When a backup unit is pressed down into its host, a power pin has to find a socket that the technician cannot see. This part leads it there and keeps the contact pressed into that socket from working out. Distances are downwards from the board's underside, on the socket's axis.

- Socket shank: 4 mm across, ending at 2.8 mm.
- Contact flange: 4 mm across, from 2.8 to 3.2 mm; its entry is 2.3 mm.
- Solder round the shank: up to 5 mm across and 0.5 mm deep.
- Host floor: 4 mm.
- Pin: 2.2 mm, round-nosed, floating, up to 0.5 mm off the axis.
- The board's front edge is 4.4 mm ahead; a host tab stands 5.5 mm to one side.
- Flame rating V-0; 100,000 a year.

The pin slides on it and the socket beside it is live, so it is an insulating moulding in PA6-GF30 V0.

The block is 10 × 6.8 mm and fills the 4 mm down to the floor. It clears the host's tab by 0.5 mm and stays 1 mm behind the board's edge. Its sides have 1° of draft.

A 4.05 mm bore locates it on the shank. A 5.2 mm recess, 0.6 mm deep, keeps it off the solder, so the bore alone sets its position. The bore ends at 3.2 mm, and the 0.8 mm floor below it shuts the contact in. The bore is loose on the shank, so the guide is glued to the board and the socket.

The funnel is 3.8 mm wide at the mouth, so the whole pin enters even 0.8 mm off the axis. It narrows to 2.4 mm just before the contact's entry.

CAD program (CadQuery, mm):

```python
"""Pin guide. It sits on the socket's shank, clear of the solder, and shuts the contact in.

z runs upwards from the host's floor at z = 0; the board's underside is at z = 4.
"""

import cadquery as cq

BOARD_T = 1.6
BOARD_Z = 4
TOP = BOARD_Z + BOARD_T
SHANK_D = 4
SHANK_L = 4.4
FLANGE_T = 0.4
GUIDE_W, GUIDE_L, GUIDE_R, GUIDE_EDGE = 10, 6.8, 2, 1
GUIDE_BORE, THROAT_D, FUNNEL_D, FUNNEL_H, SOLDER_ROOM = SHANK_D + 0.05, 2.4, 3.8, 0.6, (5.2, 0.6)
GUIDE_FLOOR = TOP - SHANK_L - FLANGE_T
DRAFT = 1

outline = cq.Sketch().rect(GUIDE_W, GUIDE_L).vertices().fillet(GUIDE_R)
funnel = cq.Solid.makeCone(FUNNEL_D / 2, THROAT_D / 2, FUNNEL_H)

guide = (
    cq.Workplane("XY", origin=(0, 0, BOARD_Z))
    .placeSketch(outline)
    .extrude(-BOARD_Z, taper=DRAFT)
    .faces("<Z")
    .edges()
    .fillet(GUIDE_EDGE)
    .faces(">Z")
    .workplane()
    .cboreHole(THROAT_D, GUIDE_BORE, BOARD_Z - GUIDE_FLOOR)
    .faces(">Z")
    .workplane()
    .hole(SOLDER_ROOM[0], SOLDER_ROOM[1])
    .cut(cq.Workplane(obj=funnel))
)

result = guide
```
